Seven keys on the leaning front of a laboratory instrument must pass a finger's push to seven switches on a flat board behind it. Measured on the board from the middle switch, with y up the slope, the switches sit at (0, 0), (±24.4, 2.4), (±47.9, 9.3) and (±69.7, 20.7) mm, stand 5 mm high and click after 0.25 mm at 2.6 N; over each is a 14.5 mm hole in the curved front, whose outer face lies about 35 mm above the board in the middle and about 12 mm at the ends. The board is 1.6 mm thick and offers holes for 2.2 × 6.5 mm tapping screws at (±12, −29.5) and (±58, −29.5), its supports fill x ±32 to ±40 from y −13 upward, users push square to the front or from above, surfaces are wiped with 70% ethanol, and 3,000 sets are needed a year.

Seven loose keys would need seven guides and seven return springs. One ABS moulding does without them: each key sits on its own arm, and all the arms grow from a spine below the board's supports, where the screws are.

The arms are 6 mm wide and 1.5 mm thick. The shortest is 26 mm long, and a 0.7 mm stroke strains its root by only 0.23% (1.5 × 1.5 × 0.7 / 26²). Spine and arms step up toward the middle to stay near the curved front. With arms down at the board, a push from above would tip the tall middle keys instead of pressing them.

The keys are 13.2 mm across where they pass the front, which leaves about 0.65 mm all round, and stand 2 mm proud. They are hollow with 1.5 mm walls, so thick plastic doesn't sink. A pin in each starts 0.25 mm above its switch, which makes the travel 0.5 mm. Two feet would land on the board at 0.7 mm, but the switch's button is at its end when the key is 0.5 mm down, with the feet still 0.2 mm clear. So they don't take a hard push off the switch, and the switch must be bought to bear it. A shallow recess holds each label, with a nib to set it upright. Walls square to the leaning face would hook the mould, by about 0.16 mm on the end keys (0.3 × sin 32°), so the walls of recess and nib stand square to the board. Seen from the face of an end key, they lean by about 0.19 mm over their depth (0.3 × tan 32°), so the labels are cut with 0.1 mm of play all round.

The part in FreeCAD (millimetres):

```python
"""Keypad. Seven hollow keys on spring arms; a pin in each presses its switch, and two feet stand 0.7 above the board.

The origin lies 14 down the slope from the middle switch and 5.25 above the board; y points up the slope, z out of the front.
"""

import FreeCAD as App
import Part
from FreeCAD import Vector
from math import cos, radians, sin, tan

DECK_Z = 194
STATION_STEP = 15
STATIONS = [  # from front to back: seam r, crease z, ridge r, ridge z, lean of the front, deck r, rake of the base
    (194.5, 71, 192.5, 73.5, 0.39, 131.5, 1.7),
    (192, 71, 189.5, 75, 0.38, 130, 1.55),
    (181.5, 71.5, 173.5, 86, 0.33, 126.5, 1.2),
    (163, 81, 150, 119, 0.23, 123, 0.95),
    (147, 109, 134.5, 158, 0.18, 121.5, 0.8),
    (138.5, 142, 126, 180, 0.15, 121, 0.65),
    (135, 160, 123, 191.5, 0.15, 121, 0.6),
    (137, 165, 124.5, 192.5, 0.15, 123.5, 0.6),
    (144, 166, 132, 192.5, 0.15, 131, 0.7),
    (145, 166, 134.5, 192.5, 0.15, 133.5, 0.7),
    (136, 166, 127.5, 192.5, 0.15, 126.5, 0.7),  # the back
    (127.5, 166, 121.5, 192.5, 0.15, 120.5, 0.7),
    (125, 166, 119.5, 192.5, 0.15, 118.5, 0.7)]
PANEL = App.Rotation(Vector(1, 0, 0), 90 - 23)
KEY_D = 13
KEY_PROUD = 2
KEY_WALL = 1.5
KEY_TRAVEL = 0.5
KEY_STOP = 0.7
KEY_ARC, KEY_STEP, KEY_Y = 128, 11, 14
KEYS = [(KEY_ARC * sin(radians(k * KEY_STEP)), KEY_Y + KEY_ARC * (1 - cos(radians(k * KEY_STEP)))) for k in range(-3, 4)]
KEY_BOARD_Z = 163
TACT_H = 5
TACT_TRAVEL = 0.25
KEYPAD_Z = KEY_BOARD_Z + TACT_H + KEY_TRAVEL - TACT_TRAVEL
SPINE_Y, ARM_W, ARM_STEPS = -12, 6, [-2.5, 9, 16, 18, 16, 9, -2.5]  # the arms lie close behind the front, so that a key also works when pressed from above
KEYPAD_SCREWS = [(x, SPINE_Y - 3.5) for x in (-58, -12, 12, 58)]


def peg(x, y, d, tip, root, draft=0.5):
    """A boss or cored hole, d across at its tip, that widens toward its root."""
    length = abs(root - tip)
    return Part.makeCone(d / 2, d / 2 + length * tan(radians(draft)), length, Vector(x, y, tip), Vector(0, 0, root - tip))


def block(x, y, width, depth, tip, root, draft):
    """The same for a rib or slot."""
    grow = 2 * abs(root - tip) * tan(radians(draft))
    wires = []
    for z, g in ((tip, 0), (root, grow)):
        w, d = (width + g) / 2, (depth + g) / 2
        wires.append(Part.makePolygon([Vector(x + i * w, y + j * d, z) for i, j in ((-1, -1), (1, -1), (1, 1), (-1, 1), (-1, -1))]))
    return Part.makeLoft(wires, True, True)


def ring(rows):
    """A closed curve round the body through one (r, z) for each station, mirrored to the left."""
    half = [Vector(r * sin(radians(k * STATION_STEP)), -r * cos(radians(k * STATION_STEP)), z) for k, (r, z) in enumerate(rows)]
    points = [Vector(-p.x, p.y, p.z) for p in half[:0:-1]] + half
    across = Vector(-rows[-1][0] * radians(STATION_STEP), 0, 0)
    curve = Part.BSplineCurve()
    curve.interpolate(Points=points, Parameters=[float(i) for i in range(len(points))], InitialTangent=across, FinalTangent=across)
    return Part.Wire([curve.toShape()])


def front(t):
    """A ring of the housing's flared front, from the ridge (t = 0) to the deck (t = 1)."""
    rows = []
    for _, _, ridge_r, ridge_z, lean, deck_r, _ in STATIONS:
        high = DECK_Z - ridge_z
        r = deck_r + high * lean * (1 - t) + (ridge_r - deck_r - high * lean) * (1 - t) ** 7
        rows.append((r, ridge_z + high * t))
    return ring(rows)


flare = Part.makeLoft([front(t) for t in (0, 0.08, 0.2, 0.35, 0.5, 0.7, 0.85, 1)], False, False, False, 8).Faces[0].Surface


def key_face(x, y):
    """The plane of a key's face, which follows the front; in the panel's frame."""
    line = Part.LineSegment(PANEL.multVec(Vector(x, y, 250)), PANEL.multVec(Vector(x, y, 100)))
    hit = line.intersectCS(flare)[0][0]
    point = Vector(hit.X, hit.Y, hit.Z)
    u, v = flare.parameter(point)
    to_panel = PANEL.inverted()
    normal = to_panel.multVec(flare.normal(u, v))
    if normal.z < 0:
        normal = normal * -1
    turn = App.Rotation(Vector(1, 0, 0), Vector(0, 1, 0), normal, "ZYX")
    return App.Placement(to_panel.multVec(point) + Vector(0, 0, KEY_PROUD), turn)


def below(shape, face, depth=0):
    """What remains of a shape at least depth below a key's face."""
    space = Part.makeBox(200, 200, 200, Vector(-100, -100, -200 - depth))
    return shape.common(space.transformed(face.toMatrix())).Solids[0]


def key_steps(rise=0):
    """What lies behind the keypad's stepped spine and arms."""
    end = ARM_STEPS[0] + rise
    corners = [(x + s * (KEY_D / 2 + 1), z + rise) for (x, _), z in zip(KEYS, ARM_STEPS) for s in (-1, 1)]
    corners = [(-150, -60), (-150, end), *corners[1:-1], (150, end), (150, -60), (-150, -60)]
    profile = Part.makePolygon([Vector(x, -100, z) for x, z in corners])
    return Part.Face(profile).extrude(Vector(0, 200, 0))


board = KEY_BOARD_Z - KEYPAD_Z

# the floor of the label's recess, with a nib that sets it upright
nib_sides = Part.makePolygon([Vector(1, 4.4, 0), Vector(1, 6.6, 0), Vector(-1, 6.6, 0), Vector(-1, 4.4, 0)])
nib_end = Part.Arc(Vector(-1, 4.4, 0), Vector(0, 3.4, 0), Vector(1, 4.4, 0)).toShape()
nib = Part.Face(Part.Wire([*nib_sides.Edges, nib_end]))
recess = Part.Face(Part.Wire([Part.makeCircle(KEY_D / 2 - 1.1)])).cut(nib)
recess.translate(Vector(0, 0, -0.3))

spine = Part.makeBox(2 * KEYS[-1][0] + ARM_W, 7, 60, Vector(-KEYS[-1][0] - ARM_W / 2, SPINE_Y - 7, -30))
arms = [Part.makeBox(ARM_W, y - SPINE_Y, 60, Vector(x - ARM_W / 2, SPINE_Y, -30)) for x, y in KEYS]
keypad = spine.multiFuse(arms).removeSplitter()
keypad = keypad.cut(key_steps())
keypad = keypad.multiFuse([peg(x, y, 5.6, board, 30) for x, y in KEYPAD_SCREWS])
keypad = keypad.common(key_steps(KEY_WALL)).removeSplitter()

for (x, y), arm in zip(KEYS, ARM_STEPS):
    face = App.Placement(Vector(0, 0, -KEYPAD_Z), App.Rotation()) * key_face(x, y)
    top = face.Base.z + 7
    key = below(peg(x, y, KEY_D, top, arm, 0.6), face)
    key = key.makeFillet(0.6, max(key.Faces, key=lambda f: f.CenterOfMass.z).Edges)
    key = key.cut(recess.transformed(face.toMatrix()).Faces[0].extrude(Vector(0, 0, 1)))  # walls square to the board, so that they leave the mould
    keypad = keypad.fuse(key).removeSplitter()
    keypad = keypad.cut(below(peg(x, y, KEY_D - 2 * KEY_WALL, top, arm, 0.7), face, 1.8))
    pin = below(peg(x, y, 2.6, 0, 50), face, 1)
    feet = [block(x + s * (KEY_D - 0.6) / 2, y, 1.3, 3, board + KEY_STOP, arm, 0.5) for s in (1, -1)]
    keypad = keypad.multiFuse([pin, *feet]).removeSplitter()

for x, y in KEYPAD_SCREWS:
    for d, root in ((1.7, board), (2.8, 30)):
        keypad = keypad.cut(peg(x, y, d, KEY_WALL, root))

result = keypad.removeSplitter()
Part.show(result)
```
